As the floor of a laser housing 480 mm long, this part carries a 4.2 kg source and, at its front end, a scan head and camera of about 6 kg, on which a hand may lean with 200 N. From the middle of its underside, x across and y to the back, it is screwed from below to a shelf that ends at y -165, with M6 screws at x ±62, y -140 and 10; end plates 12 mm thick stand at y ±234 with M5 threads at x -50, 0 and 50; source supports at y -80 and 160 pass M5 screws at x -36 and 54; an optics mount has M5 threads at x 9, y -179 and -157; and a cover 177 mm wide inside is held by M4 screws 7.5 mm up the long sides at y -200, 60 and 200. The head's load acts at y -327, the hand's also 221 mm to the left, and 200 floors are wanted each year.

Everything that guides the beam stands on this plate, so bending matters more than strength. The head hangs 162 mm beyond the shelf. With the hand it gives 259 N x 0.162 m = 42 N m. On 177 x 15 mm, less one countersink, that is about 6.7 N/mm2. The floor itself ends 75 mm beyond the shelf, and what hangs on it there is far stiffer. So the head dips by 259 N x ((162 mm)^3 - (87 mm)^3) / (3 x 69000 N/mm2 x 49800 mm4) = 0.09 mm, of which its own weight, always there, makes 0.02 mm. The hand's place to the left adds 44 N m of twist, about 3.5 N/mm2 of shear.

The 15 mm also serve the screws. M4 threads fit in the long edges for the cover, and the M6 screws from the shelf find thread without nuts inside the housing. The M5 screws for end plates, source and optics mount come from below and are countersunk, so the underside lies flat on the shelf.

The width of 177 mm fills the cover, which closes the housing against stray light. A laser cuts the 480 mm outline from 6061-T6 plate, whose rolled faces are flat enough to build on. Holes and threads are drilled, then the plate is anodised.

The model, in OpenSCAD:

```openscad
// Laser base.

$fn = 96;
eps = 0.01;

SIDES = [-1, 1];
SHEET = 1.5;
BEAM_X = -91;  // where the laser beam comes down, in the machine's frame
BEAM_Y = -267;
COLUMN_Y = -5;
LASER_X = -86;
LASER_W = 180;
LASER_L = 480;
LASER_FLOOR = 15;
LASER_END = 12;
LASER_IN = LASER_W - 2 * SHEET;
SOURCE_Y = 40;
RISER_PITCH = 240;
SOURCE_SCREW_X = 45;
MOUNT_Y = -168;
ADAPTER_L = 32;
HEAD_BACK = 55;
MIRROR_GAP = 14;

LASER_Y = BEAM_Y + HEAD_BACK + ADAPTER_L + LASER_L / 2;
AXIS_X = BEAM_X + MIRROR_GAP - LASER_X;

// M5 countersunk screws, from below
SUNK_D = 5;
SUNK_CLEARANCE = 5.5;

// M6 laser screws
LASER_SCREW_D = 6;

// M4 cover screws
COVER_D = 4;
COVER_PITCH = 0.7;
COVER_LENGTH = 8;

LASER_SCREWS = [for (i = SIDES, j = SIDES) [i * 62, COLUMN_Y - LASER_Y + j * 75]];
LASER_END_SCREWS = concat(
    [for (j = SIDES, x = [-50, 0, 50]) [x, j * (LASER_L - LASER_END) / 2]],
    [for (j = SIDES) [AXIS_X, MOUNT_Y + j * 11]]
);
SOURCE_SCREWS = [for (j = SIDES, i = SIDES)
    [AXIS_X + i * SOURCE_SCREW_X, SOURCE_Y + j * RISER_PITCH / 2]];

// A hole up through the floor.
module hole(d) {
    translate([0, 0, -eps])
        cylinder(d = d, h = LASER_FLOOR + 2 * eps);
}

// Clearance hole with a 90 degree countersink in the underside.
module clear() {
    r = SUNK_CLEARANCE / 2;
    head = 1.12 * SUNK_D;
    hole(SUNK_CLEARANCE);
    translate([0, 0, -eps])
        cylinder(r1 = head + eps, r2 = r, h = head - r + eps);
}

// Blind tapped hole along -z, with room under the screw's tip and the drill's point.
module tap() {
    r = COVER_D / 2;
    core = (COVER_D - COVER_PITCH) / 2;
    thread = COVER_LENGTH + 1.5 * COVER_PITCH;
    drill = thread + 3 * COVER_PITCH;
    rotate_extrude()
        polygon([
            [0, 0], [0, -drill - 0.6 * core], [core, -drill],
            [core, -thread], [r, -thread], [r, 0]
        ]);
}

difference() {
    translate([-LASER_IN / 2, -LASER_L / 2, 0])
        cube([LASER_IN, LASER_L, LASER_FLOOR]);

    for (p = concat(LASER_END_SCREWS, SOURCE_SCREWS))
        translate(p) clear();

    for (p = LASER_SCREWS)
        translate(p) hole(LASER_SCREW_D);

    // Cover screws, seated on the outside of the cover's sheet
    for (i = SIDES, y = [-200, 60, 200])
        translate([i * LASER_W / 2, y, LASER_FLOOR / 2])
            rotate([0, i * 90, 0])
                tap();
}
```
